- First gear of a servo's train, carried by the motor shaft.
- Shaft, 1.5 mm across, measured from its shoulder at z 0: a nose 1.0 mm across and 1.9 mm long, bevelled 0.15 mm at its tip, with a flat 0.1 mm deep along it.
- Meshes with a 50-tooth wheel, module 0.3, shifted -0.55, on a parallel axis 8.7 mm away, from z 0.35 to 1.25 mm.
- Turns in a 4.2 mm hole, open toward the wheel, with its roof at z 3.0 mm.
- Carries 20.3 mN m at stall and runs at about 30,000 rpm, in grease.
- The shop cannot grind a bore under 3 mm.
- Yearly need: 3,000.

With a 50-tooth wheel at 8.7 mm centres, module 0.3 leaves 8 teeth. So few would be undercut, so they are shifted outward by 0.55 of the module, and their tips are shortened to 0.85. The tip diameter is 3.24 mm, which leaves 0.48 mm all round in the hole.

The tooth force is only 20.3 mN m / 1.2 mm = 17 N, but the speed is high, so the flanks are case-hardened 16MnCr5.

Between bore and tooth roots there is only 0.48 mm of wall, and the hardened bore cannot be ground to a press fit. It is broached to 1.02 mm with a matching flat and slips on. The flat drives, and retaining compound holds the pinion. The pinion covers the full 1.9 mm of the nose, and a countersink at the lower end, 1.3 mm across, helps it onto the shaft. The countersink takes 0.14 mm of the bond and the nose's bevel 0.15 mm, which leaves 1.6 mm.

The part in CadQuery (millimetres):

```python
"""Motor pinion. It slips onto the shaft up to the shoulder; the flat drives it, and retaining compound keeps it on"""

import math
import cadquery as cq

GLUE_GAP = 0.02
SMALL_LEAD_IN = 0.15
PRESSURE_ANGLE, BACKLASH = 20, 0.015  # thinned on each gear
MOTOR_PINION = dict(module=0.3, teeth=8, shift=0.55, addendum=0.85)
MOTOR_PINION_H = 1.9
SHAFT_NOSE = 1
NOSE_FLAT = 0.1


def tip_d(module, teeth, shift, addendum):
    return module * (teeth + 2 * (addendum + shift))


def polar(r, angle):
    return r * math.cos(angle), r * math.sin(angle)


def gear_outline(module, teeth, shift, addendum):
    """Involute teeth, one of them centred on +X."""
    alpha = math.radians(PRESSURE_ANGLE)
    base = module * teeth / 2 * math.cos(alpha)
    tip = tip_d(module, teeth, shift, addendum) / 2
    root = tip - (1.25 + addendum) * module
    start = max(base, root)
    thickness = math.pi / 2 + 2 * shift * math.tan(alpha) - BACKLASH / module

    def half_angle(r):
        pressure = math.acos(min(base / r, 1))
        return thickness / teeth + math.tan(alpha) - alpha - math.tan(pressure) + pressure

    radii = [start + (tip - start) * f for f in (0, 0.15, 0.4, 0.7, 1)]
    foot, pitch = half_angle(start), 2 * math.pi / teeth
    outline = cq.Workplane("XY").moveTo(*polar(root, -foot))
    for a in (k * pitch for k in range(teeth)):
        if root < start:
            outline = outline.lineTo(*polar(start, a - foot))
        outline = (
            outline
            .spline([polar(r, a - half_angle(r)) for r in radii[1:]], includeCurrent=True)
            .threePointArc(polar(tip, a), polar(tip, a + half_angle(tip)))
            .spline([polar(r, a + half_angle(r)) for r in radii[-2::-1]], includeCurrent=True)
        )
        if root < start:
            outline = outline.lineTo(*polar(root, a + foot))
        outline = outline.threePointArc(polar(root, a + pitch / 2), polar(root, a + pitch - foot))
    return outline.close()


def flatted_bore():
    """Fits the nose of the motor's shaft, whose flat looks toward +X."""
    r = (SHAFT_NOSE + GLUE_GAP) / 2
    flat = r - NOSE_FLAT
    half_chord = math.sqrt(r**2 - flat**2)
    return (
        cq.Workplane("XY")
        .moveTo(flat, -half_chord)
        .lineTo(flat, half_chord)
        .threePointArc((-r, 0), (flat, -half_chord))
        .close()
    )


lead_in_r = SHAFT_NOSE / 2 + SMALL_LEAD_IN
lead_in = (
    cq.Workplane("XZ")
    .polyline([(0, 0), (lead_in_r, 0), (0, lead_in_r)])
    .close()
    .revolve(360, (0, 0), (0, 1))
)

pinion = (
    gear_outline(**MOTOR_PINION)
    .extrude(MOTOR_PINION_H)
    .cut(flatted_bore().extrude(MOTOR_PINION_H))
    .cut(lead_in)
)

result = pinion
```
